A ball screw drive in a microscope stage needs one body that joins motor, coupling and thrust bearings in line. Measure x along the screw axis; the carrying plate begins within 0.5 mm after x = 0, its face 12 mm below the axis. At x = -20 sits a NEMA 17 motor: 42.3 mm square, 22 mm pilot 2 high, M3 threads 4.5 deep on a 31 mm square. A coupling, 16 mm across, runs from x = -4 to 22; its set screw at x = 18 must be reachable from above. Two 17 x 6 mm bearings end at x = 42.4, clamped by a plate with four M2.5 screws on 18 x 15 mm. Behind them, a spacer and a nut 11.6 mm across corners need 6 mm.

The plate has M3 threads at x = 3.5 and 26, and 3 mm pins, 4 high, at x = 20.5, all 16.5 either side. A sheet cover rests 15.8 above the axis; its M2 screw is at x = 37.5, 7 to the left as seen from the motor. A guard for the motor's cable goes on the left or the right side, 21 from the axis, with two M2.5 screws at x = -9, 6.8 above and below the axis. Thrust reaches 1,270 N. We need 400 a year.

One milled piece of 6061-T6 keeps motor and bearings in line without joints between them; the coupling takes up what error remains between the two bored ends.

Outside the plate's edge the block is 42 mm square and 20 long. The motor's screws pass through it from the inside with their heads sunk 4 mm, so M3 x 20 enters the flange by 4 of its 4.5 mm. Inside, a nose 42 mm long stands on the plate, with wings for the four screws and two pins.

The bearing seat is 11.6 mm deep for a 12 mm pair. The outer rings stand 0.4 proud, so the clamp plate presses on them and not on the block. The 14 mm bore behind leaves a shoulder and clears the nut. The coupling runs in a 20 mm bore, with a 6 mm window over its set screw.

If the pins alone took the thrust, each would press 635 N on 3 x 4 mm, or 53 MPa.

CAD program (CadQuery, mm):

```python
"""Motor block. Takes the motor at one end and the thrust bearings at the other, with the coupling between them."""

import cadquery as cq

LEAD_IN = 0.5
SHEET = 1.21  # covers; also their inner bend radius
INSERT_D = 5
PITCH = {2: 0.4, 2.5: 0.45, 3: 0.5, 4: 0.7, INSERT_D: 0.5}
CORE = {d: round(d - pitch, 2) for d, pitch in PITCH.items()}
CLEAR = {2: 2.4, 2.5: 2.9, 3: 3.4, 4: 4.5}
HEAD_BORE = {2: 4.2, 2.5: 4.8, 3: 6}
DOWEL_FREE = 3.03
DOWEL_DEPTH = 5
DOWEL_DRILL = 2.8
DOWEL_DRILL_DEPTH = 6
FOOT = 12  # screw axis above the face that the blocks stand on
COVER_TOP = 17  # above the screw axis
BOSS = COVER_TOP - SHEET
COVER_SCREWS = [(37.5, 7), (265, 7)]
COVER_TAP = 3.5
MOTOR_PITCH = 31
MOTOR_SHAFT_D = 5
MOTOR_HOLES = [(a * MOTOR_PITCH / 2, b * MOTOR_PITCH / 2) for a in (-1, 1) for b in (-1, 1)]
BLOCK_S, BLOCK_L = 42, 20
NOSE_L, NOSE_W, NOSE_R, WING_L, BOSS_X = 42, 24, 7, 30, 34
PILOT_BORE, PILOT_DEPTH = 22.1, 2.5
COUPLING_BORE, COUPLING_BORE_END, SHOULDER_BORE = 20, 24, 14
MOTOR_SCREW_SINK = 4
WING_Y, WING_GRIP = 16.5, 20.5
WING_HOLES = [(x, s * WING_Y) for x in (3.5, 26) for s in (-1, 1)]
WING_DOWELS = [(20.5, s * WING_Y) for s in (-1, 1)]
WINDOW_D = 6  # for the key of the coupling's set screw
RETAINER_TAP = 6
RETAINER_HOLES = [(a * 9, b * 7.5) for a in (-1, 1) for b in (-1, 1)]
DRIVE_END_D = 4
THRUST_D, THRUST_W = 17, 6  # 706 angular contact bearing
NIP = 0.4  # the outer rings stand so far out of the nose, so that the retainer clamps them
SEAT_DEPTH = 2 * THRUST_W - NIP
COUPLING_X = -4
COUPLING_L = 26
COUPLING_HUB = 8
COUPLING_SCREWS = [(COUPLING_X + COUPLING_HUB / 2, MOTOR_SHAFT_D), (COUPLING_X + COUPLING_L - COUPLING_HUB / 2, DRIVE_END_D)]
GUARD_TAP = 5
GUARD_SCREWS = [(-9, s * 6.8) for s in (-1, 1)]


def facing(point, way, x_dir=(1, 0, 0)):
    """A workplane whose Z points along way: out of a hole's mouth."""
    return cq.Workplane(cq.Plane(origin=point, xDir=x_dir, normal=way))


def core_depth(size, depth):
    """How deep the tap drill goes for a blind thread."""
    return round(depth + 1.6 * PITCH[size], 1)


def tapped(body, plane, points, size, depth):
    """Blind threads, with the tap drill's hole below them."""
    return (
        body.copyWorkplane(plane)
        .pushPoints(points)
        .cboreHole(CORE[size], size, depth, core_depth(size, depth))
    )


def counterbored(body, plane, points, size, sink, depth):
    return (
        body.copyWorkplane(plane)
        .pushPoints(points)
        .cboreHole(CLEAR[size], HEAD_BORE[size], sink, depth)
    )


# nose with its wings
nose = (
    cq.Workplane("XY", origin=(0, 0, -FOOT))
    .lineTo(0, BLOCK_S / 2)
    .lineTo(WING_L, BLOCK_S / 2)
    .lineTo(WING_L, NOSE_W / 2 + NOSE_R)
    .tangentArcPoint((WING_L + NOSE_R, NOSE_W / 2), relative=False)
    .lineTo(NOSE_L, NOSE_W / 2)
    .lineTo(NOSE_L, 0)
    .mirrorX()
    .extrude(2 * FOOT)
)

# the cover lies on this boss
boss = cq.Workplane("XY", origin=(BOSS_X, 0, FOOT)).box(
    NOSE_L - BOSS_X, NOSE_W, BOSS - FOOT, centered=(False, True, False)
)

# NEMA 17 pilot, coupling bore, shoulder and bearing seat
bore = (
    cq.Workplane("XY")
    .polyline(
        [
            (-BLOCK_L, 0),
            (-BLOCK_L, PILOT_BORE / 2 + LEAD_IN),
            (-BLOCK_L + LEAD_IN, PILOT_BORE / 2),
            (-BLOCK_L + PILOT_DEPTH, PILOT_BORE / 2),
            (-BLOCK_L + PILOT_DEPTH, COUPLING_BORE / 2),
            (COUPLING_BORE_END, COUPLING_BORE / 2),
            (COUPLING_BORE_END, SHOULDER_BORE / 2),
            (NOSE_L - SEAT_DEPTH, SHOULDER_BORE / 2),
            (NOSE_L - SEAT_DEPTH, THRUST_D / 2),
            (NOSE_L - LEAD_IN, THRUST_D / 2),
            (NOSE_L, THRUST_D / 2 + LEAD_IN),
            (NOSE_L, 0),
        ]
    )
    .close()
    .revolve(360, (0, 0, 0), (1, 0, 0))
)

block = (
    cq.Workplane("XY", origin=(-BLOCK_L / 2, 0, 0))
    .box(BLOCK_L, BLOCK_S, BLOCK_S)
    .union(nose)
    .union(boss)
    .cut(bore)
)

motor_flange = cq.Workplane("YZ")
nose_face = cq.Workplane("YZ", origin=(NOSE_L, 0, 0))
wing_top = cq.Workplane("XY", origin=(0, 0, FOOT))
boss_top = cq.Workplane("XY", origin=(0, 0, BOSS))
underside = facing((0, 0, -FOOT), (0, 0, -1))

block = counterbored(block, motor_flange, MOTOR_HOLES, 3, MOTOR_SCREW_SINK, BLOCK_L)  # NEMA 17 screw square
block = tapped(block, nose_face, RETAINER_HOLES, 2.5, RETAINER_TAP)
block = counterbored(block, wing_top, WING_HOLES, 3, 2 * FOOT - WING_GRIP, 2 * FOOT)
# Blind reamed holes, with the drill's hole below them
block = (
    block.copyWorkplane(underside)
    .pushPoints(WING_DOWELS)
    .cboreHole(DOWEL_DRILL, DOWEL_FREE, DOWEL_DEPTH, DOWEL_DRILL_DEPTH)
)
block = block.copyWorkplane(wing_top).pushPoints([(COUPLING_SCREWS[1][0], 0)]).hole(WINDOW_D, FOOT)
block = tapped(block, boss_top, COVER_SCREWS[:1], 2, COVER_TAP)
for s in (-1, 1):
    block = tapped(block, facing((0, s * BLOCK_S / 2, 0), (0, s, 0)), GUARD_SCREWS, 2.5, GUARD_TAP)

result = block
```
